Background: a centrifuge rotor's thin aluminium bowl is held up against its hub by one nut from below.

Heights are from the lower end of the hub's spigot.
- Spigot: stainless steel, M22 x 1, threaded from 0 to 5.4.
- Bowl floor: underside at 5, hole 22.03 mm, 2.5 thick. The hub's shoulder above it is 33 mm across.
- Nothing may reach below 0, where the motor begins.
- Tightened once to 30 N m from below, with thread locker, and removable for service.
- Spins at 12,700 rpm and is balanced with the rotor; keep it light.
- It meets washing liquids and the autoclave. 500 a year.

Only 5 mm of height is free, so the nut is a flat ring 5 thick that uses all of it for thread. 30 N m gives about 30 / (0.2 × 0.022) = 6.8 kN of clamp. Over four full turns, counting half of each pitch as metal, the thread shears at 6,800 / (π × 22 × 4 × 0.5) = 49 MPa, which 7075-T6 carries easily at a third of steel's weight.

Two 4 mm holes take a pin spanner from below, so the outside can stay as turned. They lie 42 mm apart, where each spanner pin pushes with 30 / 0.042 = 714 N, or 36 MPa on the hole's wall. The ring is 56 mm across, which leaves 5 mm of metal outside the holes and covers the hub's 33 mm shoulder on the far side of the floor.

It is turned and tapped from bar, drilled, and anodised against the washing liquids.

The part in FreeCAD (millimetres):

```python
"""Ring nut."""

import FreeCAD as App
import Part
from FreeCAD import Vector

EDGE = 0.4
RING_D, RING_T, SPANNER_R, SPANNER_D = 56, 5, 21, 4  # tightened to 30 N m
SPIGOT_D = 22

nut = Part.makeCylinder(RING_D / 2, RING_T)
nut = nut.makeChamfer(EDGE, [e for e in nut.Edges if isinstance(e.Curve, Part.Circle)])

holes = [Part.makeCylinder(SPIGOT_D / 2, RING_T + 2, Vector(0, 0, -1))]
for x in (SPANNER_R, -SPANNER_R):
    holes.append(Part.makeCylinder(SPANNER_D / 2, RING_T + 2, Vector(x, 0, -1)))

result = nut.cut(holes)
Part.show(result)
```
